Seal the joint between a motor's cable connector and the machined pad it is screwed to, on top of the housing.

- Connector: flange 22 mm square with R3 corners, round tail 13.6 mm across.
- Pad: flat, 24 mm square, with a 14 mm hole for the tail.
- Four M2.5 screws on a 16 mm square about the hole's centre. They are small and go into aluminium, so the joint must close under light tightening. Their holes run through the wall into the housing, and thread lock on the screws seals them.
- Dripping water outside; the housing may reach 92 °C.
- The connector should stand no more than 1 mm off the pad.
- 6,000 a year.

A flat joint with a light clamp calls for a flat rubber gasket, cut from sheet with a steel-rule die. NBR stands the 92 °C of the housing.

The sheet is 1 mm thick and closes to about 0.8 mm. That squeeze of a fifth takes up the unevenness of both faces without asking much of the M2.5 threads, and it keeps the connector within 1 mm of the pad.

The outline follows the connector's flange, 22 mm square with R3 corners, so no rubber stands out beyond it until the screws are tightened. Closed to 0.8 mm, the 4 mm of rubber at the middle of each side spreads to 5 mm. The tail stops it after 0.2 mm on the inside, so up to 0.8 mm bulges out beyond the flange, and the pad reaches 1 mm beyond it. The middle hole is 14 mm, the same as the pad's, and clears the 13.6 mm tail as it goes in; the squeezed rubber then closes the 0.2 mm round it, which does no harm. The screw holes are 3 mm, wide enough to let the screws through without catching their threads. Between them and the middle hole 2.8 mm of rubber remains, and 4 mm at the middle of each side. Water that creeps under a screw's head can still run down through its hole to the thread; there the thread lock seals, not the gasket, so no screw may go in without it.

The part in FreeCAD (millimetres):

```python
"""Connector gasket."""

import FreeCAD as App
import Part
from FreeCAD import Vector

CONNECTOR_HOLE = 14
CONNECTOR_PITCH = 16
CONNECTOR_FLANGE = 22
GASKET_T = 1


def connector_flange(bore, screw_hole, thickness):
    half = CONNECTOR_FLANGE / 2
    flange = Part.makeBox(CONNECTOR_FLANGE, CONNECTOR_FLANGE, thickness, Vector(-half, -half, 0))
    corners = [e for e in flange.Edges if e.BoundBox.ZLength > thickness / 2]
    flange = flange.makeFillet(3, corners)

    holes = [Part.makeCylinder(bore / 2, thickness)]
    for x in (-CONNECTOR_PITCH / 2, CONNECTOR_PITCH / 2):
        for y in (-CONNECTOR_PITCH / 2, CONNECTOR_PITCH / 2):
            holes.append(Part.makeCylinder(screw_hole / 2, thickness, Vector(x, y, 0)))
    return flange.cut(holes)


gasket = connector_flange(CONNECTOR_HOLE, 3, GASKET_T)

result = gasket
Part.show(result)
```
